The spring balancer of a robot pulls on its lower arm through one pin, which I'd like you to draw. The arm ends in an iron fork: two cheeks, each 32 thick, 50 apart, bored 30.06 in line. Midway between them sits a self-aligning roller bearing with a 30 bore, 25 wide, whose inner ring must not creep on the pin. A plain spacer on each side of it also goes on the pin.

One cheek has a radial M8 hole, 16 from its outer face. The pin goes in from that side, and a fitter must be able to draw it out again there.

The pull reaches 35 kN and comes and goes with every swing of the arm. Dust and splashed coolant get everywhere. We build 1,500 robots a year, with one pin in each.

With the cheeks' reactions taken at mid-thickness, 82 apart, and the pull spread over the bearing's 25 mm, the pin bends with 17.5 kN × 34.75 mm = 608 N m. On 30 mm that is 229 MPa, repeated at every swing. Mild steel would have little left, so I use 42CrMo4, quenched and tempered.

It is turned and then ground to 30.015 over its 114 mm length. That presses into the bearing's inner ring and still slides through the cheeks. A head 42 across and 6 thick stops it against the outer face.

A shallow dimple, 16 below the head, takes the tip of a set screw in the cheek's M8 hole, so the pin can neither turn nor walk out. The head end is tapped M8, 23 deep, for a puller. Both ends have 1 mm chamfers. The head is painted against rust.

CAD program (OpenSCAD, mm):

```openscad
// Eye pin.

$fn = 96;

PITCH = 1.25;  // of an M8 thread
K5 = 0.015;  // goes on a shaft under a bearing
DRILL_POINT = 118;

SET_SCREW = [8, 20];
DIMPLE = 3;
BEARING_2206 = [30, 62, 25];

FORK_GAP = 25;
FORK_THICK = 32;

start = -2 * (FORK_GAP + FORK_THICK);
pin_d = BEARING_2206[0] + K5;
head_d = 42;
head_height = 6;
edge = 1;

// A turned pin with its head above z = 0 and its standing edges chamfered.
module pin() {
    r = pin_d / 2;
    head_r = head_d / 2;
    rotate_extrude()
        polygon([
            [0, start],
            [r - edge, start],
            [r, start + edge],
            [r, 0],
            [head_r - edge, 0],
            [head_r, edge],
            [head_r, head_height - edge],
            [head_r - edge, head_height],
            [0, head_height]
        ]);
}

// A drilled hole down from z = 0; thread is the tapped depth.
module hole(d, depth, thread = 0, pitch = 0) {
    r = d / 2;
    core = round(10 * (d - pitch)) / 20;
    above = 2;
    rotate_extrude()
        polygon(concat(
            [[0, -depth - core / tan(DRILL_POINT / 2)], [core, -depth]],
            thread > 0 ? [[core, -thread], [r, -thread]] : [],
            [[r, above], [0, above]]
        ));
}

module threaded(size, thread, pitch) {
    hole(size, thread + 3 * pitch, thread, pitch);
}

difference() {
    pin();

    // A dimple for the set screw that keeps the pin in
    translate([BEARING_2206[0] / 2, 0, -FORK_THICK / 2])
        rotate([0, 90, 0])
            hole(SET_SCREW[0] + 0.5, DIMPLE - 0.5);

    // A thread to pull it out by
    translate([0, 0, head_height])
        threaded(SET_SCREW[0], SET_SCREW[1] + 3, PITCH);
}
```
